- Fixed body of a belt-driven arm axis; 400 a year, indoors.
- Datum: x from the centre plane, y from the pulley axis, z from the lower face.
- Boom: 53 wide, z 17 to 60.2. Belt above it: 32 wide, z 75.1 to 77.
- Rollers hang from a face at z 63: M6 studs at (-6, -35) and (-6, 135); M5 bushes with 7 mm pilots at (6, -12.6) and (6, 112.6). Each takes up to 400 N radially, 190 N axially.
- Pulley: z 105, two 37 mm bearings, 900 N. It enters sideways with 35 mm flanges.
- Idler axles: 8 mm with M5 ends, y ±30.9, z 92, 850 N each.
- Gantry: face x -36.5, four M6 on 70 x 20 about y 90, z 79, 9 mm sleeves.
- Drive housing, right: 37 mm pilot, four M4 on a 52 mm circle.
- Base 54.4 wide between the sides, four M4. It goes in from below, with an M8 plug that sticks out on the right at y 35, z 7.5.
- Ends, y -48.5 and 148.5: covers, buffers, 10 mm felts.

The belt needs a room above, the boom a tunnel below, and the rollers a floor between them. That is an H. An extruded 6061-T6 H-section gives this shape along the whole length, and milling does the rest.

- The web runs from z 63 to 74. Its 11 mm hold a 3 mm reamed pilot and 8 mm of M6 thread for each fixed stud, so the pilot sets the roller's place and not the thread.
- The upper walls are 14 mm thick. Each holds a pulley bearing, its circlip groove and, on the right, the drive housing's pilot.
- The pulley seats are bored in line at 37 mm, so the flanged pulley passes through.
- The tunnel is 54.6 mm wide, which leaves the boom 0.8 mm a side. The cheeks are 4.7 mm thick, and the base ties them together.
- Only the gantry pad stands out to x -36.5.
- The tail tapers above and below, and a 10 mm deep pocket lightens its right side.

Hard anodising spares the fitted bores.

The model, in build123d:

```python
"""Head. An H-section: two walls for pulley and idlers, a web for the rollers, and two cheeks beside the boom."""

from math import radians, sin, sqrt, tan
from build123d import *

PITCH = {3: 0.5, 4: 0.7, 5: 0.8, 6: 1.0}
CLEAR = {3: 3.4, 4: 4.5, 5: 5.5, 6: 6.6}
CSK_D = {3: 6.8, 4: 9.0, 5: 11.2}
DRILL_ANGLE = 140
LEAD_IN = 0.5
REAM_STOCK, REAM_SHORT = 0.2, 0.6  # a reamer takes so much off the diameter, and stops so far over a floor
HEAD_W, HEAD_H, HEAD_FRONT, BEVEL = 64, 130, -50, 24  # over the covers
HEAD_L, TAIL_SLOPE, FOOT_SLOPE = 200, 16, 25  # behind the pulley it tapers to a tail, which carries the rear rollers
HEAD_Y = HEAD_FRONT + HEAD_L / 2  # the middle of the guide
COVER_T = 1.5
KNEE_R = 3
BODY_L, BODY_H = HEAD_L - 2 * COVER_T, HEAD_H - COVER_T
BODY_FRONT, BODY_REAR = HEAD_Y - BODY_L / 2, HEAD_Y + BODY_L / 2
BODY_BEVEL = BEVEL - COVER_T * (2 - sqrt(2))
RIDGE_Y = -BODY_FRONT - BODY_BEVEL
TAIL_TOP = BODY_H - (BODY_REAR - RIDGE_Y) * tan(radians(TAIL_SLOPE))
TAIL_FOOT = (BODY_REAR + BODY_FRONT) * tan(radians(FOOT_SLOPE))
DRIVE_Z = 105
BELT_ROOM_W, WEB_TOP, WEB_BOTTOM, TUNNEL_W = 36, 74, 63, 54.6
TAIL_POCKET, TAIL_POCKET_DEPTH = (86, 26, 6.5, 90, 80), 10  # in the right flank: length, height, radius, y and z
COVER_SCREW_X, COVER_SCREW_Z, ROOF_SCREW_Y = 27, 82, 12
COVER_TAP, ROOF_TAP = 6, 4.5  # depths of thread
BUFFER_X = 26.5
BUFFER_Z = 67
BUFFER_STEM_D = 4
BUFFER_STEM_L = 7
PAD_L, PAD_H, PAD_T, PAD_R, PAD_Y, PAD_Z = 90, 34, 4.5, 5, 90, 79
MOUNT_HOLES, MOUNT_TAP, MOUNT_SEAT_D, SEAT_DEPTH = (70, 20), 13, 9, 2
PAD_X = -HEAD_W / 2 - PAD_T
ROD_X = 20
BELT_Z = 77
BELT_BACK = 0.8
PULLEY_D = 30.15
SHOULDER_X = 18.5
MAIN_BEARING = (25, 37, 7)  # 6805
CLIP_T = 1.5
CLIP_GROOVE_D = 39
CLIP_GROOVE_W = 1.6
WAVE_SPRING = (31, 36.5, 1.5)  # bore, outside and fitted height; it takes up the end play of the pulley's bearings
PULLEY_END = SHOULDER_X + MAIN_BEARING[2]
CLIP_X = (PULLEY_END + WAVE_SPRING[2] + CLIP_T, PULLEY_END + CLIP_T)  # outer faces of the left and the right circlip
IDLER_D = 30
IDLER_Y, IDLER_Z = PULLEY_D / 2 + BELT_BACK + IDLER_D / 2, BELT_Z + IDLER_D / 2
AXLE_D = 8
AXLE_SHOULDER_X = 23
AXLE_THREAD = 5
ROLLER_TO_ROD = 14
ROLLER_X = ROD_X - ROLLER_TO_ROD
FIXED_SPAN, ECCENTRIC_SPAN, ECCENTRIC = 170, 126, 0.4  # the fixed pair on the left is the datum; the eccentrics lie between them on the right
STUD_D = 6
PILOT_LEAD_IN = 0.3
BUSH_SEAT_D = 7
BUSH_PILOT = 2.6
BUSH_THREAD = 5
FELT_D = 10
FELT_X = 17.5
FELT_Z = 66.5
FELT_SEAT = 2.6
BASE_H = 15
BASE_SCREW_Y = 22
BASE_L = -2 * BODY_FRONT
PLUG_Y = 35
PLUG_NOTCH = (13, 28, 4)  # width, height and radius, about the head's lower edge
BELL_TAP = 10.5
GEAR_PCD = 52
UP = (Align.CENTER, Align.CENTER, Align.MIN)
DOWN = (Align.CENTER, Align.CENTER, Align.MAX)
SIDES = (-1, 1)


def top(z):
    return Plane.XY.offset(z)


def bottom(z):
    return Plane((0, 0, z), (1, 0, 0), (0, 0, -1))


def front(y):
    return Plane((0, y, 0), (1, 0, 0), (0, -1, 0))


def rear(y):
    return Plane((0, y, 0), (-1, 0, 0), (0, 1, 0))


def right(x):
    return Plane((x, 0, 0), (0, 1, 0), (1, 0, 0))


def left(x):
    return Plane((x, 0, 0), (0, -1, 0), (-1, 0, 0))


def pair(u, *heights):
    return [(side * u, v) for v in heights for side in SIDES]


def from_below(spots):
    return [(x, -y) for x, y in spots]


def square(pcd, height=0):
    """Four holes on a pitch circle, at 45 degrees."""
    half = pcd / 2 * sin(radians(45))
    return pair(half, height - half, height + half)


def core(d):
    return d - PITCH[d]


def core_depth(d, depth):
    return depth + 2 * PITCH[d]


def drill_point(d):
    return d / 2 / tan(radians(DRILL_ANGLE / 2))


def holes(face, spots, d, depth):
    with Locations(face), Locations(*spots):
        Cylinder(d / 2, depth, align=DOWN, mode=Mode.SUBTRACT)


def drilled(face, spots, d, depth):
    holes(face, spots, d, depth)
    with Locations(face.offset(-depth)), Locations(*spots):
        Cone(0, d / 2, drill_point(d), align=DOWN, mode=Mode.SUBTRACT)


def tapped(face, spots, d, depth):
    drilled(face, spots, core(d), core_depth(d, depth))
    holes(face, spots, d, depth)


def reamed(face, spots, d, depth):
    holes(face, spots, d, depth)
    holes(face, spots, d - REAM_STOCK, depth + REAM_SHORT)


def countersunk(face, spots, d, outer):
    with Locations(face), Locations(*spots):
        Cone(d / 2, outer / 2, (outer - d) / 2, align=DOWN, mode=Mode.SUBTRACT)


MOUNT_SPOTS = [(u - PAD_Y, PAD_Z + v) for u, v in pair(MOUNT_HOLES[0] / 2, -MOUNT_HOLES[1] / 2, MOUNT_HOLES[1] / 2)]
AXLE_SPOTS = pair(IDLER_Y, IDLER_Z)
BELL_SPOTS = square(GEAR_PCD, DRIVE_Z)
COVER_SPOTS = pair(COVER_SCREW_X, COVER_SCREW_Z)
ROOF_SPOTS = pair(COVER_SCREW_X, -ROOF_SCREW_Y, ROOF_SCREW_Y)
BUFFER_SPOTS = pair(BUFFER_X, BUFFER_Z)
FELT_SPOTS = pair(FELT_X, FELT_Z)
BASE_SPOTS = pair(BASE_SCREW_Y, BASE_H / 2)
FIXED_ROLLERS = [(-ROLLER_X, HEAD_Y + side * FIXED_SPAN / 2) for side in SIDES]
ECCENTRIC_ROLLERS = [(ROLLER_X, HEAD_Y + side * ECCENTRIC_SPAN / 2) for side in SIDES]
BUSH_SPOTS = [(x, y - side * ECCENTRIC) for side, (x, y) in zip(SIDES, ECCENTRIC_ROLLERS)]
HEAD_OUTLINE = [(BODY_FRONT, 0), (BASE_L / 2, 0), (BODY_REAR, TAIL_FOOT), (BODY_REAR, TAIL_TOP), (RIDGE_Y, BODY_H), (-RIDGE_Y, BODY_H), (BODY_FRONT, BODY_H - BODY_BEVEL)]
AXLE_BORE = HEAD_W / 2 + AXLE_SHOULDER_X  # its depth from the left flank

seat, flanks = MAIN_BEARING[1], (left(-HEAD_W / 2), right(HEAD_W / 2))
with BuildPart() as head:
    with BuildSketch(Plane.YZ) as side:
        Polygon(*HEAD_OUTLINE, align=None)
        fillet(side.vertices().filter_by(lambda v: v.Y > WEB_TOP), KNEE_R)
    extrude(amount=HEAD_W / 2, both=True)
    with Locations((0, HEAD_Y, WEB_TOP)):
        Box(BELT_ROOM_W, BODY_L, BODY_H, align=UP, mode=Mode.SUBTRACT)
    with Locations((0, HEAD_Y, 0)):
        Box(TUNNEL_W, BODY_L, WEB_BOTTOM, align=UP, mode=Mode.SUBTRACT)
    # Pulley seats, in line through both walls
    holes(flanks[0], [(0, DRIVE_Z)], seat, HEAD_W)
    for flank, clip in zip(flanks, CLIP_X):
        holes(flank.offset(clip - HEAD_W / 2), [(0, DRIVE_Z)], CLIP_GROOVE_D, CLIP_GROOVE_W)
        countersunk(flank, [(0, DRIVE_Z)], seat, seat + 2 * LEAD_IN)
        holes(flank, BASE_SPOTS, CLEAR[4], (HEAD_W - TUNNEL_W) / 2)
        countersunk(flank, BASE_SPOTS, CLEAR[4], CSK_D[4])
    # The idler axles go in from the left, and screw onto a shoulder in the right wall
    reamed(flanks[0], AXLE_SPOTS, AXLE_D, AXLE_BORE - REAM_SHORT)
    holes(flanks[0], AXLE_SPOTS, AXLE_THREAD, HEAD_W)
    countersunk(flanks[0], AXLE_SPOTS, AXLE_D, AXLE_D + 2 * LEAD_IN)
    # Mounting pad on the left
    with BuildSketch(flanks[0]):
        with Locations((-PAD_Y, PAD_Z)):
            RectangleRounded(PAD_L, PAD_H, PAD_R)
    extrude(amount=PAD_T)
    tapped(left(PAD_X), MOUNT_SPOTS, 6, MOUNT_TAP)
    holes(left(PAD_X), MOUNT_SPOTS, MOUNT_SEAT_D, SEAT_DEPTH)
    # On the right the drive, a notch that lets the base down with its plug, and a pocket that lightens the tail
    tapped(flanks[1], BELL_SPOTS, 4, BELL_TAP)
    with BuildSketch(flanks[1]):
        with Locations((PLUG_Y, 0)):
            RectangleRounded(*PLUG_NOTCH)
    extrude(amount=(TUNNEL_W - HEAD_W) / 2, mode=Mode.SUBTRACT)
    with BuildSketch(flanks[1]):
        with Locations(TAIL_POCKET[3:]):
            RectangleRounded(*TAIL_POCKET[:3])
    extrude(amount=-TAIL_POCKET_DEPTH, mode=Mode.SUBTRACT)
    # The rollers hang from the web: each stud and each eccentric bush has a reamed seat ahead of a thread
    under, studs, bushes = bottom(WEB_BOTTOM), from_below(FIXED_ROLLERS), from_below(BUSH_SPOTS)
    holes(under, studs, STUD_D, WEB_TOP - WEB_BOTTOM)
    countersunk(under, studs, STUD_D, STUD_D + 2 * PILOT_LEAD_IN)
    holes(under, bushes, BUSH_THREAD, WEB_TOP - WEB_BOTTOM)
    reamed(under, bushes, BUSH_SEAT_D, BUSH_PILOT)
    countersunk(under, bushes, BUSH_SEAT_D, BUSH_SEAT_D + 2 * PILOT_LEAD_IN)
    tapped(top(BODY_H), ROOF_SPOTS, 3, ROOF_TAP)
    for end in (front(BODY_FRONT), rear(BODY_REAR)):
        tapped(end, COVER_SPOTS, 4, COVER_TAP)
        drilled(end, BUFFER_SPOTS, BUFFER_STEM_D, BUFFER_STEM_L)
        holes(end, FELT_SPOTS, FELT_D, FELT_SEAT)

result = head.part
```
